Opposite the wheel, a small gearmotor needs a stub shaft that closes its output line and turns a slotted sensing disc at 107 rpm. Distances run outward from the case's joint. The stub is fixed to a 2 mm steel spindle, knurled to 2.15 mm, which ends at 7.5; a free-running gear on that spindle ends at 1.6. The ABS case has a 5.5 mm bearing hole from 8.2 to 10.0. Between 2.1 and 4.4, a neighbouring gear's rim comes within 3.0 mm of the axis. Outside, the stub must have the trade's pattern, 5.4 mm round with flats 3.5 mm apart, out to 18.5, and stop the disc's hub at 10.3. The overhung wheel presses the stub sideways with about 5 N. Make 40,000 a year.

A plain bearing in ABS calls for a slippery partner, so the stub is acetal. Two mould slides form the outer end: it must stay parallel, and an ordinary draw would taper it.

The 5.4 mm journal runs in the case with 0.1 mm of play. A collar 7 mm across and 1 mm thick, its face at 8.1, takes the thrust with 0.1 mm of end play. The flats begin at 10.3, and their shoulder is the disc's stop.

Inward, the neck is only 4.6 to 4.8 mm thick. A 5.4 mm neck would leave the passing gear 0.3 mm; this one leaves about 0.65. It ends at 1.7, just short of the free gear.

The spindle is pressed into a blind hole of 1.95 mm, 5.8 mm deep, where the knurl bites; about 1.3 mm of wall surrounds it. The hole and the outer end have 0.3 mm lead-ins. The tip has a hole 1.7 mm wide and 6.5 mm deep.

The part in build123d (millimetres):

```python
"""Inner shaft. Carries the encoder disc. z = 0 is the case's joint and +z runs outward; SPINDLE_Z and IDLER_FOOT count the other way, toward the wheel."""

from build123d import *

UP = (Align.CENTER, Align.CENTER, Align.MIN)
DOWN = (Align.CENTER, Align.CENTER, Align.MAX)
CUT = Mode.SUBTRACT
SIDES = (1, -1)
BOX_T = 18.8
BOX_WALL = 1.2
SHAFT_D, SHAFT_FLATS, SHAFT_TIP, SHAFT_SHOULDER = 5.4, 3.5, 18.5, 10.3  # the TT motor's double-flat shaft
SHAFT_CORE_D, SHAFT_CORE_L = 1.7, 6.5
PRESS = 0.05
END_PLAY = 0.1
LEAD_IN = 0.3  # chamfer of the spindle's hole and of the outer end
PIN_D = 2
SPINDLE_Z = -7.5
IDLER_FOOT = -1.6
THRUST_D, THRUST_T, INNER_COLLAR_D = 7, 1, 4.8


def mouth(d, z):
    """The lead-in of a hole of diameter d that goes up from the height z."""
    with BuildPart() as cone:
        with Locations((0, 0, z)):
            Cone(d / 2 + LEAD_IN, d / 2, LEAD_IN, align=UP)
    return cone.part


def bore(d, start, end):
    """A hole along z with a lead-in at its lower end."""
    with BuildPart() as hole:
        with Locations((0, 0, start)):
            Cylinder(d / 2, end - start, align=UP)
        add(mouth(d, start))
    return hole.part


BOX_ROOM = BOX_T / 2 - BOX_WALL


def shaft_end():
    """Thrust collar, journal and flatted end, toward +z."""
    with BuildPart() as end:
        with Locations((0, 0, BOX_ROOM - END_PLAY)):
            Cylinder(THRUST_D / 2, THRUST_T, align=DOWN)
            Cylinder(SHAFT_D / 2, SHAFT_TIP - BOX_ROOM + END_PLAY, align=UP)
        with Locations([(0, s * (SHAFT_FLATS + SHAFT_D) / 2, SHAFT_SHOULDER) for s in SIDES]):
            Box(2 * SHAFT_D, SHAFT_D, SHAFT_TIP, align=UP, mode=CUT)
        chamfer(end.edges().group_by(Axis.Z)[-1], LEAD_IN)
        with Locations((0, 0, SHAFT_TIP)):
            Hole(SHAFT_CORE_D / 2, SHAFT_CORE_L)
    return end.part


top = END_PLAY - IDLER_FOOT
with BuildPart() as shaft:
    add(shaft_end())
    with Locations((0, 0, top)):
        Cone(INNER_COLLAR_D / 2 - END_PLAY, INNER_COLLAR_D / 2, BOX_ROOM - END_PLAY - THRUST_T - top, align=UP)
    add(bore(PIN_D - PRESS, top, -SPINDLE_Z), mode=CUT)

result = shaft.part
```
